- Closes the back of a 290 × 205 mm electronic unit (corner radius 6 mm) and carries its connectors, boards and handle. IP64. 60 a year.
- Datum: middle of the lower edge; x across, y up.
- M3 case posts: (0, 6), (0, 199), (±139, 6), (±139, 102.5), (±139, 199). They stand 2 mm above the case's edge, which has a 3 mm sponge seal.
- M3 board pillars: (±72, 58), (±72, 142).
- M4 handle screws: (±90, 128), (±100, 102). Unit: 3.5 kg.
- M14 sockets: x -42, -12, 48, 78 at y 102.
- M12: (-40, 68), (104, 56). M8: (40, 50), (62, 76). M6: (-28, 150), (-56, 150).
- BNC, 9.5 mm: (-55, 182), (0, 182), (55, 182), (0, 150), (52, 150).
- USB port, body 15 × 16 mm: (88, 166), M3 screws 14 mm above and below.

With 33 round holes and one rectangular opening, the plate should be a single flat cut. A laser makes them all in one setting, and a changed connector costs only a new file.

I choose 2 mm aluminium 5052. It weighs about 0.3 kg, resists weather under powder coating and is thin enough for panel nuts. The 35 N of the carried unit spreads over four M4 screws.

The plate lands on the eight posts. Their height squeezes the sponge from 3 to 2 mm, so sealing does not depend on how hard the screws are turned. Sponge is soft enough not to bow the plate between posts up to 139 mm apart.

Threaded connectors get 0.2 mm of clearance, M3 screws 3.4 mm holes and M4 screws 4.5 mm. The USB opening is 15.4 × 16.4 mm. Screws through the plate need sealing rings under their heads.

Boards and sockets hang on this one piece, so they come out together for repair.

The model, in OpenSCAD:

```openscad
// Back plate.

$fn = 96;

UNIT = [290, 205, 96];
UNIT_T = 2;
UNIT_R = 4;
POST_D = 8;
POST_IN = UNIT_T + POST_D / 2;
POSTS = [
    for (x = [POST_IN - UNIT[0] / 2, 0, UNIT[0] / 2 - POST_IN], y = [POST_IN, UNIT[1] / 2, UNIT[1] - POST_IN])
        if ([x, y] != [0, UNIT[1] / 2]) [x, y]
];
TRUNK_SOCKETS = [[-42, 102], [-12, 102], [48, 102], [78, 102]];
SUPPLY_AT = [-40, 68];
ENCODER_AT = [40, 50];
PHONES_AT = [62, 76];
TRUNK_SOCKET = [14, 17, 16, 12, 11];
SUPPLY_SOCKET = [12, 15, 16, 10, 9];
ENCODER_SOCKET = [8, 11, 14, 10, 5.5];
BNCS = [[-55, 182], [0, 182], [55, 182], [0, 150], [52, 150]];
SWITCH_AT = [-28, 150];
LAMP_AT = [-56, 150];
FUSE_AT = [104, 56];
PORT_AT = [88, 166];
GUARD_HALF = 108;
GUARD_T = 3;
GUARD_BAR_Y = 128;
GUARD_BAR = 10;
GUARD_BAR_SCREW_X = 90;
GUARD_FOOT_Y = 112;
GUARD_FOOT_PITCH = 10;  // a block under each end of the handle takes its second screw
BOARD_Y = 100;
BOARD_HOLES = [72, 42];
BOTH = [-1, 1];

BOARD_POSTS = [for (s = BOTH, k = BOTH) [s * BOARD_HOLES[0], BOARD_Y + k * BOARD_HOLES[1]]];
HANDLE_FEET = [for (s = BOTH) [s * (GUARD_HALF - GUARD_T - GUARD_BAR / 2), GUARD_FOOT_Y]];
HANDLE_SCREWS = concat(
    [for (s = BOTH) [s * GUARD_BAR_SCREW_X, GUARD_BAR_Y]],
    [for (foot = HANDLE_FEET) foot - [0, GUARD_FOOT_PITCH]]
);

module centred(wide, high, radius, at = [0, 0]) {
    translate(at)
        offset(r = radius)
            square([wide - 2 * radius, high - 2 * radius], center = true);
}

module holes(d, mouths) {
    for (m = mouths)
        translate(m)
            circle(d = d);
}

module unit_plan() {
    centred(UNIT[0], UNIT[1], UNIT_R + UNIT_T, [0, UNIT[1] / 2]);
}

module plate() {
    translate([0, 0, -UNIT_T])
        linear_extrude(UNIT_T)
            difference() {
                unit_plan();
                holes(3.4, concat(POSTS, BOARD_POSTS, [for (s = BOTH) PORT_AT + [0, s * 14]]));
                holes(TRUNK_SOCKET[0] + 0.2, TRUNK_SOCKETS);
                holes(SUPPLY_SOCKET[0] + 0.2, [SUPPLY_AT, FUSE_AT]);
                holes(ENCODER_SOCKET[0] + 0.2, [ENCODER_AT, PHONES_AT]);
                holes(9.7, BNCS);
                holes(6.2, [SWITCH_AT, LAMP_AT]);
                holes(4.5, HANDLE_SCREWS);
                centred(15.4, 16.4, 1, PORT_AT);
            }
}

plate();
```
